An electric cylinder has its motor alongside, driven by a belt. This housing joins both to the joint below. Datum: the screw's axis, x toward the motor, z up from the lid's face.

- At z = 75 stands the screw's bearing block: 110 mm square, 90 mm spigot, four M8 screws on an 89 mm square, heads below.
- At z = 75, x = 148 stands the motor: 180 mm flange, 114.3 pilot, four M12 screws on a 200 mm circle. It shifts 2 mm each way to tension the belt. Its screws enter a loose 12 mm plate, 161 mm square, inside.
- Pulleys are up to 98 mm across; the belt is 50 wide and its loop 84 mm inside.
- Under a 10 mm lid, a fork 48 mm wide takes M10 screws at (±69, ±13) and 8 mm dowels at (±69, 0).
- Thrust along the screw: 36 kN peak.
- 180 a year, indoors.

The thrust has to get past the belt to the fork, evenly on both sides of the screw. On one side a solid end wall, 26 mm thick, carries it. On the other the belt is in the way, so a 30 x 72 mm post stands inside the loop, 6 mm clear of the teeth. Half of 36 kN puts about 9 MPa on it.

The case is milled from 6061-T6 plate. At 180 a year a casting would still need most of this machining. The belt's room is 60 mm deep, which leaves a 15 mm deck. The bearing block's edges reach 1 mm over the wall and the post, so the block helps the deck to bridge the gap between them. The M8 heads are sunk 8.5 mm into the deck, away from the belt.

The motor's seat and screw holes are slots, 4 mm longer than wide. A hole in the outer wall takes a jack screw that draws the motor outward, and a small side port lets a gauge reach the belt.

CAD program (CadQuery, mm):

```python
"""Belt case. Here the lid's face lies on z = 62, so the brief's heights are 62 less."""

import math
import cadquery as cq

DOWEL_TIGHT_D = 7.98
FORK_BOLT_X, FORK_BOLT_Y = 69, 13
CASE_Z = 62
DECK_Z = 122
CASE_TOP = 137
CASE_IN, CASE_OUT, CASE_W, CASE_CORNER, CASE_R = -80, 241, 176, 24, 6
CENTRES = 148  # screw to motor
TENSION = 2  # the motor shifts this far each way
ROOM_IN, ROOM_STEP, ROOM_OUT, ROOM_W, ROOM_WIDE, ROOM_R = -54, 56, 231, 114, 164, 11
POST_IN, POST_OUT, POST_W, POST_R = 54, 84, 72, 6  # stands inside the belt and carries the fork
COVER_SCREWS = [(x, side * y) for x, y in ((-66, 48), (38, 74), (233, 81)) for side in (-1, 1)]
NUT_PLATE_T = 12
JACK_Z = DECK_Z - NUT_PLATE_T / 2
P_CLIP_X, P_CLIP_Z, P_CLIP_THREAD = 45, 105, 11  # holds the thin cables on the case's side
P_CLIP_SCREW = 15.5
BELT_Z = (CASE_Z + DECK_Z) / 2
TIE = 89  # four M8 on this square, up through the bearing block
PORT_D = 8
M8_HEAD_D, M8_HEAD_SUNK = 14, 8.5
SPIGOT_D = 90
MOTOR_PILOT_D = 114.3
MOTOR_BOLT = 200 / 2 / math.sqrt(2)  # four holes on a 200 circle
PITCH = {3: 0.5, 4: 0.7, 5: 0.8, 6: 1, 8: 1.25, 10: 1.5, 12: 1.75, 16: 2}
CLEAR = {3: 3.4, 4: 4.5, 5: 5.5, 6: 6.6, 8: 9, 10: 11, 12: 13.5}
SUNK_HEAD = 2.24  # ISO 10642 heads, times the thread
LEAD_IN = 0.5


def square(width, length=None):
    """The four corners of a centred rectangle."""
    return [(x * width / 2, y * (length or width) / 2) for x, y in ((-1, -1), (1, -1), (1, 1), (-1, 1))]


def tap_drill(size):
    return round(size - PITCH[size] + 0.001, 1)


def drill_depth(size, thread):
    return thread + 3 * PITCH[size]


INNER_BOLTS, OUTER_BOLTS = [[(x, side * FORK_BOLT_Y) for side in (-1, 1)] for x in (-FORK_BOLT_X, FORK_BOLT_X)]  # from above into the fork; from below into the case
FORK_DOWELS = [(side * FORK_BOLT_X, 0) for side in (-1, 1)]
MOTOR_BOLTS = [(CENTRES + x, y) for x, y in square(2 * MOTOR_BOLT)]
FORK_THREAD = 26
FORK_DOWEL_DEEP = 12
COVER_THREAD = 13


def level(z):
    return cq.Workplane("XY", origin=(0, 0, z))


def drilled(places, d, depth):
    """Blind holes along the workplane's normal from each point, ending in the drill's point."""
    tip = depth + d / 2 / math.tan(math.radians(59))
    hole = (
        cq.Workplane("XZ")
        .polyline([(0, 0), (d / 2, 0), (d / 2, depth), (0, tip)])
        .close()
        .revolve(360, (0, 0, 0), (0, 1, 0))
        .val()
    )
    return places.eachpoint(lambda loc: hole.moved(loc), True)


def tapped(places, size, thread):
    d, depth = tap_drill(size), drill_depth(size, thread)
    tip = depth + d / 2 / math.tan(math.radians(59))
    hole = (
        cq.Workplane("XZ")
        .polyline([(0, 0), (size / 2, 0), (size / 2, thread), (d / 2, thread), (d / 2, depth), (0, tip)])
        .close()
        .revolve(360, (0, 0, 0), (0, 1, 0))
        .val()
    )
    return places.eachpoint(lambda loc: hole.moved(loc), True)


def rounded(corners, r, z0, z1):
    """A block through the (x, y) corners, its upright edges rounded."""
    return level(z0).polyline(corners).close().extrude(z1 - z0).edges("|Z").fillet(r)


def mirrored(half):
    """An outline from its half on the -y side."""
    return half + [(x, -y) for x, y in half[::-1]]


CASE_OUTLINE = mirrored([(CASE_IN, CASE_CORNER - CASE_W / 2), (CASE_IN + CASE_CORNER, -CASE_W / 2), (CASE_OUT, -CASE_W / 2)])
ROOM_OUTLINE = mirrored([(ROOM_IN, -ROOM_W / 2), (ROOM_STEP, -ROOM_W / 2), (ROOM_STEP, -ROOM_WIDE / 2), (ROOM_OUT, -ROOM_WIDE / 2)])
POST_OUTLINE = mirrored([(POST_IN, -POST_W / 2), (POST_OUT, -POST_W / 2)])
MOTOR_SEAT_D = MOTOR_PILOT_D + 0.1
CASE_EDGE = 1.5

case = (
    rounded(CASE_OUTLINE, CASE_R, CASE_Z, CASE_TOP)
    .faces(">Z").edges().chamfer(CASE_EDGE)
    .cut(rounded(ROOM_OUTLINE, ROOM_R, CASE_Z, DECK_Z))
    .union(rounded(POST_OUTLINE, POST_R, CASE_Z, DECK_Z))
    .cut(level(DECK_Z).circle(SPIGOT_D / 2).extrude(CASE_TOP - DECK_Z))
    .faces(">Z").edges(cq.selectors.RadiusNthSelector(-1)).chamfer(LEAD_IN)
)

# the motor shifts in its seat and slots to tension the belt
case = case.cut(
    level(DECK_Z)
    .pushPoints([(CENTRES, 0)]).slot2D(2 * TENSION + MOTOR_SEAT_D, MOTOR_SEAT_D)
    .pushPoints(MOTOR_BOLTS).slot2D(2 * TENSION + CLEAR[12], CLEAR[12])
    .extrude(CASE_TOP - DECK_Z)
)

case = (
    case
    .cut(level(DECK_Z).pushPoints(square(TIE)).circle(CLEAR[8] / 2).extrude(CASE_TOP - DECK_Z))
    .cut(level(DECK_Z).pushPoints(square(TIE)).circle(M8_HEAD_D / 2).extrude(M8_HEAD_SUNK))
    .cut(level(CASE_Z).pushPoints(INNER_BOLTS).circle(CLEAR[10] / 2).extrude(CASE_TOP - CASE_Z))
    .cut(tapped(level(CASE_Z).pushPoints(OUTER_BOLTS), 10, FORK_THREAD))
    .cut(tapped(level(CASE_Z).pushPoints(COVER_SCREWS), 5, COVER_THREAD))
    .cut(drilled(level(CASE_Z).pushPoints(FORK_DOWELS), DOWEL_TIGHT_D, FORK_DOWEL_DEEP))
)

case = (
    case.copyWorkplane(cq.Workplane("YZ", origin=(CASE_OUT, 0, JACK_Z)))
    .pushPoints([(0, 0)])
    .cskHole(CLEAR[6], SUNK_HEAD * 6, 90, depth=CASE_OUT - ROOM_OUT)
)

# a gauge tries the belt's tension through it
belt_port = (
    cq.Workplane("XZ", origin=(CENTRES / 2, -ROOM_WIDE / 2, BELT_Z))
    .circle(PORT_D / 2)
    .extrude((CASE_W - ROOM_WIDE) / 2)
)
p_clip = cq.Workplane("XZ", origin=(P_CLIP_X, CASE_W / 2, P_CLIP_Z)).pushPoints([(-P_CLIP_SCREW, 0)])

result = case.cut(belt_port).cut(tapped(p_clip, 5, P_CLIP_THREAD))
```
